- It drives one half of a dredging auger: torque comes from the shaft and goes into the auger's tube.
- Datum: the middle of the shaft's length. The shaft is 29.96 mm in diameter, with a 10.2 mm cross hole right through it, 85 mm from the datum.
- The tube is mild steel, 60 mm outside with a 3 mm wall. Its end is 98 mm from the datum.
- A bearing housing faces it at 65 mm. Its screw heads reach to 71 mm, at radii of 35 to 45 mm.
- At assembly the shaft is slid through by hand.
- Peak torque: 270 N·m, all on this half if it jams.
- Abrasive silt; the direction reverses. 80 a year.

The collar is turned from S235 so that it can be welded to the tube. Its body has the tube's 60 mm diameter and fills the space from 72 to 98 mm. A 53.6 mm spigot, 8 mm long, centres it in the tube. The bore is 30.25 mm, 0.29 mm over the shaft, with chamfered mouths, so the shaft slides in freely.

A single M10 bolt through the shaft's cross hole carries the torque in either direction. At the shaft's surface it sees 270 N·m / 30 mm = 9 kN on each side, about 170 MPa in the thread's core.

On one side a flat seat, 17 mm wide, is milled 25 mm from the axis for the bolt's head. On the other side the collar itself is tapped, with 15 mm of thread. That saves a nut, which would stand out into the silt. The bolt's head stays clear of the housing's screws.

The part in CadQuery (millimetres):

```python
"""Auger collar. The origin is on the shaft's axis at the cross hole, 85 mm from the datum; z points away from the datum, into the tube."""

import cadquery as cq

AUGER_SHAFT = 30
AUGER_TUBE = (60, 3)
COLLAR_LENGTH = 26
COLLAR_SPIGOT = 8
COLLAR_SEAT = 25

CROSS_HOLE = 10.2

d, bore, end = AUGER_TUBE[0], AUGER_SHAFT + 0.25, COLLAR_LENGTH / 2
spigot = d - 2 * AUGER_TUBE[1] - 0.4

collar = (
    cq.Workplane("XY", origin=(0, 0, -end))
    .circle(d / 2)
    .circle(bore / 2)
    .extrude(COLLAR_LENGTH)
    .union(
        cq.Workplane("XY", origin=(0, 0, end))
        .circle(spigot / 2)
        .circle(bore / 2)
        .extrude(COLLAR_SPIGOT)
    )
    .faces("<Z or >Z")
    .edges()
    .chamfer(1)
)

# Spot face and clearance hole on the +x side, M10 on the other.
spot_face = cq.Workplane("YZ", origin=(COLLAR_SEAT, 0, 0)).circle(17 / 2).extrude(20)
clearance_hole = cq.Workplane("YZ").circle(CROSS_HOLE / 2).extrude(40)
threaded_hole = cq.Workplane("YZ").circle(10 / 2).extrude(-40)

result = collar.cut(spot_face).cut(clearance_hole).cut(threaded_hole)
```
